A green lamp inside the last joint of a robot arm shows that the arm is live, and this lens lets the light out through the joint's end cap. The cap's flat end is 86 mm across and 2.5 mm thick, with a 66 mm round window in its middle. Three screws sit in 5.3 mm counterbores on a 77 mm circle round the window and must stay free for a key. The lens should be seen from the side as well as from the front, and must close the window against disinfectant mist. It carries no load beyond a knock. One per robot makes 12 a year.

To show from the side the lens has to stand proud of the cap, so it is a solid disc with a 6 mm high head. Its rim is rounded by 4 mm, which leaves no sharp edge to catch in a knock.

The head is 71 mm across. That laps the cap by 2.5 mm all round, enough for a closed ring of glue, and stays 0.35 mm clear of the screws' counterbores. Behind it a spigot 65.7 mm across and 2 mm long centres the lens in the window and ends just short of the cap's inner face.

The material is translucent PETG, printed solid from filament. It spreads the lamp's light over the whole face, and the disc needs no tooling. It is printed face down.

CAD program (CadQuery, mm):

```python
"""Light ring. Lens in the last cap's window, lit by the green lamp on the board behind it.
The cap's flat end lies at z = -65, and the lens's head stands out from it toward -z."""

import cadquery as cq

CAP_TOP = -65
LIGHT = (71, 6)
LIGHT_WINDOW = 66

seat, spigot = CAP_TOP, LIGHT_WINDOW - 0.3

ring = (
    cq.Workplane("XY", origin=(0, 0, seat))
    .circle(LIGHT[0] / 2)
    .extrude(-LIGHT[1])
    .faces("<Z")
    .edges()
    .fillet(4)
)
ring = ring.union(
    cq.Workplane("XY", origin=(0, 0, seat))
    .circle(spigot / 2)
    .extrude(2)
    .faces(">Z")
    .edges()
    .chamfer(0.5)
)

result = ring
```
